We need the wiping pad for a robot that clings to upright glass by suction. It wipes the pane and seals the suction chamber's edge at up to 2.6 kPa. 60,000 a year, plus spares.

Datum: robot centre, x sideways, y rearward, mm.

- It hangs on hook tape under a flat plate; the tape's face is 3 above the glass.
- The plate reaches x ±113 where |y| is under 96.5, and y ±113 where |x| is under 96.5. Its opening, x ±79.5 and y -65 to 77 with 4 mm corners, must stay clear.
- Screw holes in the plate, 6.2 across at (±104.8, 0) and (0, ±102), must stay reachable.
- A spray bar ends at y -88.3, ahead of the pad.

The robot drives toward -y. Wipe at least 200 wide. The pad is pressed with 7 to 13 N, gets wet, and users peel it off by hand for washing.

Wiping, sealing and washing all point to microfibre, laminated to a loop backing that grips the hook tape. At 3 mm it just fills the space under the tape. The shape is flat, so a steel-rule die cuts outline and opening in one stroke.

The opening follows the plate's, 159 x 142 mm. Ahead of it the front band runs out to x ±112, so it wipes 224 mm. It starts at y -85, which leaves 3.3 mm to the spray bar.

Behind that band the sides step in to x ±96.5. Their 17 mm width still seals the chamber, and the side screw holes, whose edges begin at x 101.7, stay free. The rear band is 14 mm deep and ends at y 91, short of the rear hole. The pad covers about 120 cm², so 12 N presses it with only 1 kPa.

The model, in build123d:

```python
"""Cloth."""

import math
from build123d import *

DRAFT = 1
CUT = Mode.SUBTRACT
CLOTH = 3
FRAME = 113
FRAME_NOTCH = 96.5
OPEN_X, OPEN_FRONT, OPEN_REAR = 79.5, -65, 77
CLOTH_FRONT = -85
CLOTH_REAR = 91


def rect(x0, x1, y0, y1, r=0):
    return [(x0, y0, r), (x1, y0, r), (x1, y1, r), (x0, y1, r)]


def mirrored(right):
    return right + [(-x, y, r) for x, y, r in right[::-1]]


def outline(corners, inset=0, z=0):
    """A closed outline through corners (x, y, radius), drawn in by inset."""
    points = [Vector(x, y, z) for x, y, _ in corners]
    sense = math.copysign(1, sum(a.cross(b).Z for a, b in zip(points, points[1:] + points[:1])))
    bends = []
    for k, (point, (_, _, r)) in enumerate(zip(points, corners)):
        come, go = (point - points[k - 1]).normalized(), (points[(k + 1) % len(points)] - point).normalized()
        point += Vector(-come.Y - go.Y, come.X + go.X) * sense * inset / (1 + come.dot(go))
        turn = math.atan2(come.cross(go).Z, come.dot(go))
        r = max(r - inset * sense * math.copysign(1, turn), 0.2) if r else 0
        reach = r * math.tan(abs(turn) / 2)
        bends.append((point - come * reach, point + (go - come).normalized() * (r / math.cos(turn / 2) - r), point + go * reach, r))
    edges = []
    for (start, middle, end, r), following in zip(bends, bends[1:] + bends[:1]):
        edges += [Edge.make_three_point_arc(start, middle, end)] if r else []
        edges += [Edge.make_line(end, following[0])] if (following[0] - end).length > 1e-6 else []
    return Wire(edges)


def lean(height, draft):
    return abs(height) * math.tan(math.radians(draft))


class Prism(BasePartObject):
    """An outline extruded from z0 to z1. It narrows toward z1 by the draft."""

    def __init__(self, corners, z0, z1, draft=DRAFT, inset=0, mode=Mode.ADD):
        foot = outline(corners, inset, z0)
        solid = Solid.make_loft([foot, outline(corners, inset + lean(z1 - z0, draft), z1)], ruled=True) if draft else Solid.extrude(Face(foot), (0, 0, z1 - z0))
        super().__init__(solid, mode=mode)


OPENING = rect(-OPEN_X, OPEN_X, OPEN_FRONT, OPEN_REAR, 4)
PAD_SHAPE = mirrored([(FRAME - 1, CLOTH_FRONT, 4), (FRAME - 1, OPEN_FRONT - 2, 4), (FRAME_NOTCH, OPEN_FRONT - 2, 4), (FRAME_NOTCH, CLOTH_REAR, 6)])  # its leading band wipes the whole width
thick = CLOTH
inset = 0

with BuildPart() as layer:
    Prism(PAD_SHAPE, 0, thick, 0, inset)
    Prism(OPENING, 0, thick, 0, -inset, CUT)

result = layer.part
```
